Operators read and set the vehicle through a touch screen in a cabinet door. The door is yours; dimensions are from its middle, x to the right, y up.

Two weld-on hinges, 16 mm in diameter, have their axis at x = -393, 5 mm in front of the cabinet's face, at y = ±300. The next door begins at x = 389. Screw latches, 19.4 mm in diameter, sit at x = 330, y = ±442. Height available is 960 mm.

A foam seal 25 wide and 28 high is glued inside, 762 × 860 over its outside, and must be squeezed to about 18 against the cabinet's face above and below, and to about 21 at the sides, where it meets uprights 3 mm behind that face. An earth strap from the cabinet ends on the door's inside at (-255, -360). The screen, 2.8 kg, has a bezel of 340 × 255 round (0, 290) and clips into an opening of 310 × 225. Three 22 mm push buttons go at y = 20, 75 apart. It faces rain and road spray. 30 a year.

The seal sets the depth. A pan 20 mm deep in 2 mm sheet leaves 18 mm behind its face, so when the rim meets the cabinet the foam is squeezed from 28 to 18 mm above and below, and to 21 mm on the deeper uprights at the sides, and can't be crushed further by the latches.

The pan is 770 × 930 mm, which leaves 4 mm to the next door. Its four folded edges stiffen it against the foam's push between two latches and two hinges, and give the hinges an edge to be welded to. DC01 folds cleanly to the tight 2 mm inside radius.

Everything else is cut by the laser before bending: the screen's opening with 4 mm corners, three 22.3 mm holes for the buttons and two of 20 mm for the latches. The bezel covers 15 mm of sheet all round the opening, enough for a gasket. The hinges are welded on before powder coating, so no bare edge is left outside.

A plain pan has nothing to fasten the earth strap to, so an M6 weld stud, 16 mm long, stands inside at (-255, -360). It ends 2 mm short of the rim's plane, clear of the foam. It is welded on before powder coating, with its thread and the sheet round its foot masked, so that the strap's lug sits on bare metal.

The model, in FreeCAD:

```python
"""Screen door."""

import FreeCAD as App
import Part
from FreeCAD import Vector

DOOR_T = 2
DOOR_DEEP = 20
DOOR_H = 930
LATCH_IN = (55, 23)
LATCH_D = 20
SCREEN_AT, SCREEN_W, SCREEN_H, BUTTON_Z, BUTTON_PITCH = (0, 290), 340, 255, 20, 75
STRAP_AT, STUD_D, STUD_L = (-255, -360), 6, 16


def rounded_block(across, along, deep, radius):
    """A block on z = 0, centred in x and y, its two top edges along y rounded."""
    block = Part.makeBox(across, along, deep, Vector(-across / 2, -along / 2, 0))
    edges = [e for e in block.Edges if abs(e.CenterOfMass.x) > across / 2 - 0.01 and e.CenterOfMass.z > deep - 0.01]
    return block.makeFillet(radius, edges)


def channel(across, along):
    """Bent sheet, open below, running along y; the bends' inner radius is the sheet's thickness."""
    outside = rounded_block(across, along, DOOR_DEEP, 2 * DOOR_T)
    inside = rounded_block(across - 2 * DOOR_T, along, DOOR_DEEP - DOOR_T, DOOR_T)
    return outside.cut(inside)


BUTTONS = [(SCREEN_AT[0] + k * BUTTON_PITCH, BUTTON_Z) for k in (-1, 0, 1)]
width = 770
height = DOOR_H
holes = [(at, 22.3) for at in BUTTONS]
latches = [((width / 2 - LATCH_IN[0], s * (height / 2 - LATCH_IN[1])), LATCH_D) for s in (-1, 1)]

bend = 2 * DOOR_T
sides = channel(width, height - 2 * (bend + DOOR_T))
ends = channel(height, width - 2 * (bend + DOOR_T)).rotated(Vector(0, 0, 0), Vector(0, 0, 1), 90)
door = sides.fuse(ends).removeSplitter()

inner_z = DOOR_DEEP - DOOR_T
cuts = [Part.makeCylinder(d / 2, DOOR_T, Vector(*at, inner_z)) for at, d in latches + holes]

window_w, window_h = SCREEN_W - 30, SCREEN_H - 30
window = Part.makeBox(window_w, window_h, DOOR_T, Vector(SCREEN_AT[0] - window_w / 2, SCREEN_AT[1] - window_h / 2, inner_z))
corners = [e for e in window.Edges if abs(e.CenterOfMass.z - (inner_z + DOOR_T / 2)) < 0.01]
cuts.append(window.makeFillet(4, corners))
door = door.cut(cuts)

# M6 weld stud for the earth strap; its thread and foot are masked from the powder
stud = Part.makeCylinder(STUD_D / 2, STUD_L, Vector(*STRAP_AT, inner_z - STUD_L))

result = door.fuse(stud).removeSplitter()
Part.show(result)
```
